A valve housing above a pool robot's pump sends the stream left, right or up. This is its front half.

Datum: pump axis at the inlet plane; x sideways, f forward, u up. The rear half meets it at f 0.

- Pump shroud: 74.9 mm across, rising to u 3.
- Vane: axis along f at u 37.5, spindle 10 mm. Two leaves, radius 33.5, reach f 38.1. Upright, each covers −26° to 62° from level; they swing 56° each way.
- Servo ears: f 51, screws at x −28 and 12, u 37.5.
- Side ducts: from x ±104, up to f 7, centred at u 25, 40 high.
- Upward duct: starts behind f 0, 67 wide, roof at u 102.
- Covers overhead: u 88, falling to u 78 at f 41.
- Supports: x ±42, f 46, u 0.7, for ST2.9 screws.
- Rear half: screws at x ±52, u 52 and x ±66, u −5; 3 mm pins at x ±75, u −5.
- 0.08 bar; 60,000 a year.

Splitting the housing through the pump's axis lets chamber and ducts draw straight out of the mould, so the half is one ABS moulding with walls of about 2.5 mm.

The vane's chamber has a 34 mm radius, 0.5 mm outside the leaves. Each side port opens from −24° to 5° and the top port starts at 63°. An upright vane thus shuts both sides and leaves the top free. Swung by 56°, one leaf covers the top and the other still covers its own side. Two thin bars cross the top port to keep fingers from the impeller.

This half's own roof stoops under the covers. Above it, a 2.5 mm wall at the joint rises to u 100.5 and closes the front of the stream's way up.

Two bosses carry the servo on the same moulding that holds the spindle's 10.5 mm hole, so the two stay in line. Slotted feet, drawn 4 mm thick at the joint and drafted to 3 mm at the slots, take the support screws. Four bosses and two sockets receive the rear half's screws and pins.

CAD program (CadQuery, mm):

```python
"""Manifold front: the front half of the valve housing.

Drawn where it sits in the robot, z up: the brief's datum lies at x 0, y 88, z 180, so f = 88 - y and u = z - 180.
"""

import math
import cadquery as cq

WALL, DRAFT, SHUT_OFF = 2.5, 0.6, 3  # SHUT_OFF: the lean of faces on which a mould's halves meet
CORNER_R, ROOT_R = WALL / 2, 0.8  # inside corners between walls, and at the roots of ribs and bosses
SIDES = (1, -1)
SMALL_PILOT, SMALL_CLEAR, SMALL_BOSS = 2.3, 3.4, 6.2  # for thread-forming screws ST2.9
DUCT_AT = (100, 205)
DUCT_W = 38
DUCT_H = 40
PUMP_AT = (0, 88)
IMPELLER_D = 68
MANIFOLD_Z, ARM_TOP, ARM_KNEE, ARM_END = 180, 227, 92, 104
SPOUT_HALF, SPOUT_Z, SPOUT_SILL, SPOUT_STEP, SPOUT_TOP, FINGER_BAR_X = 32.5, 232, 241, 266.5, 280.5, 5.6
VANE_Z = 217.5
VALVE_R = 34
SPINDLE_D = 10
DUCT_R = 1  # in the ducts' corners; it leaves the vane's edges 0.2 clear
SIDE_PORT, TOP_PORT = (-24, 5), 63  # where the ports lie round the vane, in degrees from level
MANIFOLD_FEET, FOOT_T = (42, 42), 4
MANIFOLD_DEPTH, MANIFOLD_SCREWS, SERVO_SCREWS, SERVO_FACE_Y = 41, ((52, 232), (66, 175)), (-28, 12), 45

SPLIT = cq.Plane.named("XZ", (0, PUMP_AT[1], 0))  # where the manifold's halves meet: (x, z), with its normal forward


def tan(angle):
    return math.tan(math.radians(angle))


def polar(r, angle, about=(0, 0)):
    return about[0] + r * math.cos(math.radians(angle)), about[1] + r * math.sin(math.radians(angle))


def both(*spots):
    """Each spot and its mirror image across x = 0."""
    return [(s * x, *rest) for x, *rest in spots for s in SIDES]


def outline(corners, grow=0.0, z=0.0, on="XY"):
    """A closed outline through corners (x, y) or (x, y, radius), grown outward."""
    spots = [cq.Vector(c[0], c[1], 0) for c in corners]
    hand = math.copysign(1, sum(a.x * b.y - a.y * b.x for a, b in zip(spots, spots[1:] + spots[:1])))
    path = cq.Workplane(on).workplane(offset=z)
    for k, spot in enumerate(spots):
        u, v = (spot - spots[k - 1]).normalized(), (spots[(k + 1) % len(spots)] - spot).normalized()
        p = spot + cq.Vector(u.y + v.y, -u.x - v.x, 0) * (hand * grow / (1 + u.dot(v)))
        r = corners[k][2] if len(corners[k]) > 2 else 0
        start = p
        if r:
            r = max(r + grow * hand * math.copysign(1, u.cross(v).z), 0.2)
            half_turn = math.acos(u.dot(v)) / 2
            start = p - u * (r * math.tan(half_turn))
        path = path.lineTo(start.x, start.y) if k else path.moveTo(start.x, start.y)
        if r:
            middle = p + (v - u).normalized() * (r * (1 / math.cos(half_turn) - 1))
            end = p + v * (r * math.tan(half_turn))
            path = path.threePointArc((middle.x, middle.y), (end.x, end.y))
    return path.close()


def oblong(w, h, r=0, at=(0, 0)):
    return [(at[0] + sx * w / 2, at[1] + sy * h / 2, r) for sx, sy in ((-1, -1), (1, -1), (1, 1), (-1, 1))]


def prism(corners, z0, z1, draft=0.0, grow=0.0, on="XY"):
    """An outline drawn at z0 and run to z1, narrowing by the draft."""
    if not draft:
        return outline(corners, grow, z0, on).extrude(z1 - z0)
    ends = [outline(corners, grow, z0, on).val(), outline(corners, grow - abs(z1 - z0) * tan(draft), z1, on).val()]
    return cq.Workplane(obj=cq.Solid.makeLoft(ends, True))


def turned(profile, at):
    """A profile (r, depth) revolved about the split's normal through at."""
    plane = cq.Plane((at[0], PUMP_AT[1], at[1]), (1, 0, 0), (0, 0, -1))
    return outline(profile, on=plane).revolve(360, (0, 0, 0), (0, 1, 0))


def peg(d, z0, z1, at, draft=DRAFT):
    """A boss or a core pin, d across at z0 and narrowing toward z1."""
    return turned([(0, z0), (d / 2, z0), (d / 2 - abs(z1 - z0) * tan(draft), z1), (0, z1)], at)


def boss(d, z0, z1, at, draft=DRAFT, root=ROOT_R):
    """A peg that stands on a face at z0, with a radius at its root."""
    foot, sunk = d / 2 + root + 0.05, z0 - math.copysign(0.5, z1 - z0)
    return turned([(0, sunk), (foot, sunk), (foot, z0), (d / 2, z0, root), (d / 2 - abs(z1 - z0) * tan(draft), z1), (0, z1)], at)


def pilot(d, mouth, floor, at):
    """The cored hole for a thread-forming screw, d across half way down."""
    return peg(d + abs(floor - mouth) * tan(DRAFT), mouth, floor, at)


def creases(body, way, where=lambda at: True):
    """The sharp edges of a body: its outside ones for way 1, its inside ones for -1."""
    solid = body.solids().val()
    beside, sharp = {}, []
    for face in solid.Faces():
        for edge in face.Edges():
            other, at = beside.setdefault(edge.hashCode(), face), edge.positionAt(0.5)
            if other is face or not where(at):
                continue
            a, b = face.normalAt(at), other.normalAt(at)
            if a.cross(b).Length > 0.35 and solid.isInside(at + (a - b) * 0.05) == (way < 0):
                sharp.append(edge)
    return body.newObject(sharp)


def mirrored(corners):
    """A whole outline from its half at +x."""
    return corners + [(-c[0], *c[1:]) for c in corners[::-1]]


def manifold_plan(inset=0.0):
    y, end = PUMP_AT[1], DUCT_AT[0] - (DUCT_W / 2 - 0.3)
    return prism(mirrored([(160, y + 10), (160, end), (ARM_KNEE, end - 0.01, 20), (48, y - MANIFOLD_DEPTH, 16)]), 170, 290, grow=-inset)


def drawn(corners, grow=0.0, draft=DRAFT):
    """An outline (x, z) on the split, run into the front half."""
    return prism(corners, 0, 45, draft, grow, SPLIT)


def spout_side(inset=0.0):
    """The spout seen from the side: its front half stoops under the covers overhead."""
    front = PUMP_AT[1] - MANIFOLD_DEPTH
    side = [(front - 5, 160), (140, 160), (140, SPOUT_STEP + 0.9), (front + 12, SPOUT_STEP, 6), (front - 5, SPOUT_STEP - 14)]
    return prism(side, -250, 250, grow=-inset, on="YZ")


def manifold_mouths():
    """The bounds at which the arms and the spout open. They lean, as the mould's halves shut there."""
    return drawn(mirrored([(ARM_END, MANIFOLD_Z - 2), (ARM_END, SPOUT_TOP)]), -0.1, SHUT_OFF)


def manifold_body():
    arms = mirrored([(ARM_KNEE, MANIFOLD_Z), (ARM_END, DUCT_AT[1] - DUCT_H / 2), (ARM_END, DUCT_AT[1] + DUCT_H / 2), (ARM_KNEE, ARM_TOP)])
    spout = drawn(mirrored([(SPOUT_HALF, SPOUT_Z), (SPOUT_HALF, SPOUT_TOP)])).intersect(spout_side())
    drum = peg(2 * (VALVE_R + WALL), 0, 45, (0, VANE_Z))
    return drawn(arms).union(drum).union(spout).intersect(manifold_plan())


def manifold_ducts():
    """The vane's chamber, open below to the pump, with a port to each arm and the port to the spout above."""
    floor, roof, inner, hub = MANIFOLD_Z + WALL, ARM_TOP - WALL, SPOUT_HALF - WALL, (0, VANE_Z)
    low, high, top = (polar(VALVE_R, angle, hub) for angle in (*SIDE_PORT, TOP_PORT))
    inlet = mirrored([(37.2, floor), (37.2, floor + 3.5, 4), (low[0] - 4.5, low[1] + 3.5)])
    arm = [low, (40, floor + 3.5, 4), (40, floor, 1.8), (ARM_KNEE - 0.5, floor, 6), (ARM_END + 8, floor + 8.5), (ARM_END + 8, roof - 3.4), (ARM_KNEE, roof, 6),
           (VALVE_R + 1.8, roof, 1.8), (VALVE_R + 2.4, high[1]), (low[0] - 4, high[1]), (low[0] - 4, low[1] + 1)]
    spout = mirrored([(top[0], VANE_Z), (top[0], top[1] + WALL), (inner - 7, SPOUT_SILL + 5.4, 4), (inner, SPOUT_SILL - 2.2, 1.8), (inner, 295)])
    bars = drawn(oblong(1.6, 4, at=(FINGER_BAR_X, VANE_Z + VALVE_R + 2.2)), draft=-0.5).mirror("YZ", union=True)  # keep fingers from the impeller
    chamber = peg(2 * VALVE_R, 0, 45, hub, 0.5)
    ducts = chamber.union(drawn(inlet)).union(drawn(arm).mirror("YZ", union=True)).intersect(manifold_plan(WALL))
    stream = drawn(spout).intersect(spout_side(WALL)).intersect(manifold_plan(WALL))
    return ducts.union(stream).cut(bars)


def manifold_half():
    foot_x, foot_y = MANIFOLD_FEET
    foot = prism(oblong(13, FOOT_T, at=(foot_x, MANIFOLD_Z + 0.2 + FOOT_T / 2)), 0, PUMP_AT[1] - foot_y + 4.5, DRAFT, on=SPLIT)
    foot = foot.cut(prism(oblong(SMALL_CLEAR, 20, 1.6, (foot_x, foot_y - 8.3)), 170, 190))

    half = creases(manifold_body(), -1).fillet(CORNER_R)
    half = half.intersect(manifold_mouths()).union(foot.mirror("YZ", union=True))
    for x, z in both(*MANIFOLD_SCREWS):
        half = half.union(prism(oblong(20, 11, 3, (x + math.copysign(4, x), z + math.copysign(1.4, VANE_Z - z))), 0, WALL, on=SPLIT))

    ducts = creases(manifold_ducts(), 1, lambda at: abs(at.y - PUMP_AT[1]) > 1 and abs(at.x) < ARM_END + 7).fillet(DUCT_R)
    inlet = cq.Workplane("XY", origin=(*PUMP_AT, MANIFOLD_Z - 3)).circle((IMPELLER_D + 7.1) / 2).extrude(7)
    spindle = cq.Workplane(SPLIT).workplane(offset=30).moveTo(0, VANE_Z).circle((SPINDLE_D + 0.5) / 2).extrude(20)
    return half.cut(ducts).cut(inlet).cut(spindle)


def dowel_spots():
    return [(x + math.copysign(9, x), z) for x, z in both(MANIFOLD_SCREWS[1])]


wall_y = MANIFOLD_DEPTH
servo_y = PUMP_AT[1] - SERVO_FACE_Y + 8

half = manifold_half()
half = half.union(prism(mirrored([(SPOUT_HALF - 0.1, SPOUT_STEP - 2), (SPOUT_HALF - 0.1, SPOUT_TOP)]), 0, WALL, on=SPLIT))  # closes the spout's front
half = half.edges(cq.selectors.NearestToPointSelector((0, PUMP_AT[1] - WALL, SPOUT_STEP + 0.3))).fillet(DUCT_R)

for at in both(*MANIFOLD_SCREWS):
    half = half.union(peg(SMALL_BOSS, 1, 10, at))
for x in SERVO_SCREWS:
    half = half.union(boss(SMALL_BOSS + 0.2, wall_y, servo_y, (x, VANE_Z)))

for at in both(*MANIFOLD_SCREWS):
    half = half.cut(pilot(SMALL_PILOT, 0, 8.5, at))
half = half.cut(cq.Workplane(SPLIT).workplane(offset=-1).pushPoints(dowel_spots()).circle(3.15 / 2).extrude(5))
for x in SERVO_SCREWS:
    half = half.cut(pilot(SMALL_PILOT, servo_y, wall_y + 0.5, (x, VANE_Z)))

result = half
```
